Needed: the 6 L spray tank of a crop-spraying drone, 1,000 a year. It drops into a well in the airframe and is lifted out by hand, full, for rinsing or exchange.

Datum: the well's centre line at the top of the support pads; x left, y rearward, z up.
- Pads, 10 mm across, at (±55, -67) and (±60, 75).
- Well: 154 x 110 mm, down to z = -65. Ribs 6 mm high with 45° flanks stand on its front wall (59 mm wide at the crest) and rear wall (29 mm).
- Canopy opening: x = ±93 up to z = 40, front edge y = -91 up to z = 50, front corners cut off by 16 mm. Above it, keep within x = ±155 and z = 190.
- A battery slides vertically behind y = 102, |x| < 42. Fingers need 25 mm ahead of it up to z = 40.
- Lowest point z = -240.
- Cap: 112 mm buttress thread, 6 mm pitch. Filler basket: 88 mm.
- Outlet spigot: 21 mm bore, 36 mm flange, mid-floor. Four feet, 23 mm across, at (±52, ±35) from the well's centre.
- 120 N of liquid at 2 g; 0.05 bar inside; pesticide and sun.

A hollow body with a neck and a handle, in a plastic that resists pesticides, points to blow moulding in HDPE. The outlet and feet can be welded to the same plastic. It must be a UV-stabilised grade, since plain HDPE turns brittle in the sun. The wall is 2.2 mm, and the main edges are rounded to about 8 mm so that the parison doesn't thin at the corners.

A column of 152 x 108 mm fills the well with 1 mm to spare at its foot and holds about 3.2 L. Above it a waist rests on the pads, and a wider shoulder over the canopy brings the total to about 7.5 L, which leaves air above 6 L. Channels 6 mm deep down the front and rear of the column clear the well's ribs and stiffen the flat walls. Being unequal, they stop the tank going in backwards. Their outer edges and their lower ends at the tank's floor are rounded to 8 mm like the column's own, since the parison would thin over sharp ones.

The hollow handle, 26 mm wide, stands beside the neck, and the neck leans 15° outward for pouring. Both lie on the parting plane, so the mould opens without slides. The handle leaves 35 mm for the fingers above the tank's top; one 12 mm lower would leave only 23 mm, too little for a gloved hand. Its own top is at z = 181, under the limit of 190. A recess at the rear gives the fingers that lift the battery their room.

The model, in FreeCAD:

```python
"""Tank. The well's centre line is at x = 0, y = TANK_Y, and the top of the support pads at z = TANK_SEAT."""

import math
import FreeCAD as App
import Part
from FreeCAD import Vector

TANK_Y = 17  # plane of its neck, handle and mould parting
TANK_WALL = 2.2
TANK_FLOOR, TANK_SEAT = 140, 359.5
COLUMN_X, COLUMN_Y = 76, 54
COLUMN_FACETS = [((COLUMN_X, 0, 0), (1, 0, 0)), ((0, TANK_Y - COLUMN_Y, 0), (0, -1, 0)), ((0, TANK_Y + COLUMN_Y, 0), (0, 1, 0)), ((0, 0, TANK_FLOOR), (0, 0, -1)), ((0, 0, 385), (0, 0, 1))]
WAIST_FACETS = [((78, 0, TANK_SEAT), (1, 0, -0.24)), ((0, -66, 0), (0, -1, 0)), ((0, 112, 0), (0, 1, 0)), ((0, 0, TANK_SEAT), (0, 0, -1)), ((0, 0, 428), (0, 0, 1))]
SHOULDER_FACETS = [
    ((128, 0, 412), (1, 0, -0.1)),  # side
    ((88, 0, 402), (0.1, 0, -1)),  # underside
    ((0, 116, 0), (0, 1, 0)),  # back
    ((128, 82, 412), (1, 0.8, -0.1)),  # rear corner
    ((0, -70, 0), (0, -1, 0)),  # front
    ((128, -46, 412), (1, -1, -0.1)),  # front corner
]
CROWN_Z, CROWN_R = 486, 258
CROWN = [(-90, -34), (-57, -1.5), (89, -1.5), (128, -38)]  # y, and height above the crown's arc; level under the handle
TANK_ROUND, TANK_BLEND = 8, 2
NOTCH_X, NOTCH_Y, NOTCH_Z = 45, 88, 402  # finger room ahead of the battery
CHANNEL_X, CHANNEL_DEEP = (30, 15), 6  # stiffening channels down the column, front and rear; being unequal, they let it in one way only
HANDLE_OUT = [(26, 470), (-2.8, 542, 14), (-126, 520, 18), (-126, 440)]  # x, z; leaves 35 mm under it for gloved fingers
HANDLE_W, HANDLE_T, HANDLE_ROUND = 26, 18, 6
NECK_D, NECK_TILT, NECK_L = 110, 15, 62
NECK_X, NECK_Z = 88, 509  # middle of the mouth
NECK_BORE, BEAD_D, BEAD_Z, BEAD_H = 88, 116, -24, 6  # the bead lies under the cap's rim
NECK_ROUND = 3.2
OUTLET_HOLE = 21
NECK_PITCH, NECK_TURNS, NECK_THREAD_Z = 6, 2, -19.5
NECK_ROOT_D, NECK_THREAD_D, NECK_LAND, NECK_FLANKS = 108, 112, 1.6, (5, 22)  # buttress thread, 2 deep; its lower and upper flank
BOTH = (1, -1)
ORIGIN, X, Y, Z = Vector(0, 0, 0), Vector(1, 0, 0), Vector(0, 1, 0), Vector(0, 0, 1)


def tan(degrees):
    return math.tan(math.radians(degrees))


def outline(points, across=X, up=Y):
    """A face through corners (x, y), measured along two directions; a third number rounds that corner."""
    corners = [across * p[0] + up * p[1] for p in points]
    bends = []
    for before, here, after, point in zip(corners[-1:] + corners[:-1], corners, corners[1:] + corners[:1], points):
        radius = point[2] if len(point) > 2 else 0
        if radius > 0:
            a, b = (before - here).normalize(), (after - here).normalize()
            half = a.getAngle(b) / 2
            reach = radius / math.tan(half)
            middle = here + (a + b).normalize() * (radius / math.sin(half) - radius)
            bends.append((here + a * reach, middle, here + b * reach))
        else:
            bends.append((here, None, here))
    edges = []
    for (start, middle, end), following in zip(bends, bends[1:] + bends[:1]):
        if middle is not None:
            edges.append(Part.Arc(start, middle, end).toShape())
        edges.append(Part.LineSegment(end, following[0]).toShape())
    return Part.Face(Part.Wire(edges))


def mirrored(half):
    """The corners of an outline's +x half, and their mirror images."""
    return [*half, *[(-x, *rest) for x, *rest in reversed(half) if x]]


def turned(profile):
    """A solid of revolution: corners (radius, z) about Z."""
    return outline(profile, X, Z).revolve(ORIGIN, Z, 360)


def inset(points, by):
    """The corners of a polygon with every side moved inward."""
    sense = math.copysign(1, sum(a[0] * b[1] - a[1] * b[0] for a, b in zip(points, points[1:] + points[:1])))
    moved = []
    for before, here, after in zip(points[-1:] + points[:-1], points, points[1:] + points[:1]):
        u = Vector(here[0] - before[0], here[1] - before[1], 0).normalize()
        v = Vector(after[0] - here[0], after[1] - here[1], 0).normalize()
        at = Vector(here[0], here[1], 0) + Vector(-u.y - v.y, u.x + v.x, 0) * (sense * by / (1 + u.dot(v)))
        convex = math.copysign(1, u.cross(v).z * sense)
        moved.append((at.x, at.y, *[max(r - convex * by, 0.3) for r in here[2:]]))
    return moved


def faceted(facets, wall=0.0, radius=0.0, blank=None):
    """What lies of a blank behind facets (a point and the outward direction, on the +x side) and their mirror images; wall moves them in, radius rounds the edges."""
    body = blank or Part.makeBox(800, 800, 700, Vector(-400, -400, 0))
    for point, outward in facets:
        for side in BOTH[: 1 + bool(outward[0])]:
            normal = Vector(side * outward[0], *outward[1:]).normalize()
            at = Vector(side * point[0], *point[1:]) - normal * (wall + max(radius - wall, 0))
            outside = Part.makeBox(2000, 2000, 1000, Vector(-1000, -1000, 0))
            outside.Placement = App.Placement(at, App.Rotation(Z, normal))
            body = body.cut(outside)
    body = body.Solids[0]
    if radius > wall:
        body = Part.makeSolid(body.makeOffsetShape(radius - wall, 0.0001).Shells[0])
    return body


def edge_points(edge):
    """Two points inside an edge."""
    first, last = edge.ParameterRange
    return [edge.valueAt(first + (last - first) * k) for k in (0.35, 0.6)]


def edges_by_place(shape):
    """The edges of a shape, keyed by where they run."""
    return {tuple(round(c, 5) for p in edge_points(e) for c in (p.x, p.y, p.z)): e for e in shape.Edges if not e.Degenerated}


def new_edges(body, *parts):
    """The edges of a body that lie on no edge of the parts it was made from."""
    now, before = edges_by_place(body), {}
    for part in parts:
        before.update(edges_by_place(part))
    changed = [e for place, e in before.items() if place not in now]
    found = []
    for place, edge in now.items():
        if place not in before:
            points = [Part.Vertex(p) for p in edge_points(edge)]
            if all(old.distToShape(p)[0] > 0.001 for old in changed for p in points):
                found.append(edge)
    return found


NECK_AT = App.Placement(Vector(NECK_X, TANK_Y, NECK_Z), App.Rotation(Y, NECK_TILT)).toMatrix()


def across_y(points, y0, y1):
    """A prism along Y through corners (x, z)."""
    return outline(points, X, Z).translated(Vector(0, y0, 0)).extrude(Vector(0, y1 - y0, 0))


def tank_handle(wall):
    hole = inset(HANDLE_OUT, HANDLE_T - wall)
    hole = [(*p[:2], 8 + wall) if len(p) > 2 else (p[0], 420) for p in hole]
    handle = across_y(inset(HANDLE_OUT, wall), TANK_Y - HANDLE_W / 2 + wall, TANK_Y + HANDLE_W / 2 - wall)
    handle = handle.cut(across_y(hole, TANK_Y - HANDLE_W, TANK_Y + HANDLE_W))
    edges = [e for e in handle.Edges if e.BoundBox.YLength < 1 and e.BoundBox.ZMax > 480]
    return handle.makeFillet(HANDLE_ROUND - wall, edges)


def neck_thread(tip_d, base_d, land, z, turns, flanks):
    """A right-hand ridge that rises from z, turn by turn; it is land wide at its tip."""
    lower, upper = (land / 2 + (tip_d - base_d) / 2 * tan(flank) for flank in flanks)
    section = outline([(tip_d / 2, z - land / 2), (tip_d / 2, z + land / 2), (base_d / 2, z + upper), (base_d / 2, z - lower)], X, Z)
    path = Part.makeHelix(NECK_PITCH, NECK_PITCH, tip_d / 2)
    path.translate(Vector(0, 0, z))
    turn = Part.Wire(path.Edges).makePipeShell([section.OuterWire], True, True)
    turn.rotate(ORIGIN, Z, 90)
    return [turn.translated(Vector(0, 0, k * NECK_PITCH)) for k in range(turns)]


def tank_crown():
    """The arched top, less the radius of the tank's edges."""
    section = [(y, CROWN_R + rise) for y, rise in CROWN] + [(CROWN[-1][0], CROWN_R - 150), (CROWN[0][0], CROWN_R - 150)]
    face = outline(inset(section, TANK_ROUND), Y, Z)
    face.rotate(ORIGIN, Y, -80)
    return face.revolve(ORIGIN, Y, 160).translated(Vector(0, 0, CROWN_Z - CROWN_R))


def tank_body(wall):
    """The tank as a solid, or with wall the room inside it."""
    notch = [((NOTCH_X, 116, 0), (1, -0.05, 0)), ((0, NOTCH_Y, 0), (0, -1, 0)), ((0, 140, 0), (0, 1, 0)), ((0, 116, NOTCH_Z + 4), (0, -0.05, 1)), ((0, 0, 330), (0, 0, -1))]
    root, bead, r, low = NECK_ROOT_D / 2 - wall, BEAD_D / 2 - wall, NECK_D / 2 - wall, BEAD_Z - BEAD_H
    swell = [(root, BEAD_Z - 0.7 * wall), (bead, BEAD_Z - 1.5 - 0.7 * wall, 2.5 - wall), (bead, low - 0.5 + 0.3 * wall, 2.5 - wall), (r, low - 4 + 0.2 * wall)]
    neck = turned([(0, -wall), (root, -wall, NECK_ROUND - wall), *swell, (r, -NECK_L), (0, -NECK_L)]).transformed(NECK_AT)

    tank = faceted(COLUMN_FACETS, wall)
    for side, x in zip((-1, 1), CHANNEL_X):
        y = TANK_Y + side * (COLUMN_Y - CHANNEL_DEEP - wall)
        channel = [(x + wall * 0.4, y, 4 + wall), (x + wall * 0.4 + 12, y + side * 12)]
        tank = tank.cut(outline(mirrored(channel)).translated(Vector(0, 0, TANK_FLOOR - 5)).extrude(Vector(0, 0, 260)))
    # the outer edges of column and channels
    upright = [e for e in tank.Edges if e.BoundBox.ZLength > 200 and abs(abs(e.CenterOfMass.y - TANK_Y) - (COLUMN_Y - wall)) < 0.01]
    floor = [e for e in tank.Edges if e.BoundBox.ZMax < TANK_FLOOR + wall + 0.1]
    tank = tank.makeFillet(TANK_ROUND - wall, upright + floor)  # together with the floor's edges

    for feature in (faceted(WAIST_FACETS, wall, TANK_ROUND), faceted(SHOULDER_FACETS, wall, TANK_ROUND, tank_crown()), tank_handle(wall), neck):
        joined = tank.fuse(feature)
        tank = joined.makeFillet(TANK_BLEND + wall, new_edges(joined, tank, feature))

    room = faceted(notch, -wall, 4)
    notched = tank.cut(room)
    tank = notched.makeFillet(4 - wall, new_edges(notched, tank, room))

    if wall:
        ridge = neck_thread(2 * root + 0.8, 2 * root - 0.4, 0.4, NECK_THREAD_Z, NECK_TURNS, (65, 65))
    else:
        ridge = neck_thread(NECK_THREAD_D, NECK_ROOT_D - 0.8, NECK_LAND, NECK_THREAD_Z, NECK_TURNS, NECK_FLANKS)
    return tank.fuse([turn.transformed(NECK_AT) for turn in ridge])


def make_tank():
    # the room lies wholly inside the tank until the mouth and the outlet are cut
    outside, inside = tank_body(0), tank_body(TANK_WALL)
    tank = Part.makeSolid(Part.makeCompound(outside.Shells + [shell.reversed() for shell in inside.Shells]))
    mouth = turned([(0, 1), (NECK_BORE / 2, 1), (NECK_BORE / 2, -TANK_WALL, 2), (NECK_ROOT_D / 2 - NECK_ROUND, -TANK_WALL), (0, -8)])
    tank = tank.cut(mouth.transformed(NECK_AT))
    return tank.cut(Part.makeCylinder(OUTLET_HOLE / 2, 6, Vector(0, TANK_Y, TANK_FLOOR - 1)))


result = make_tank()
Part.show(result)
```
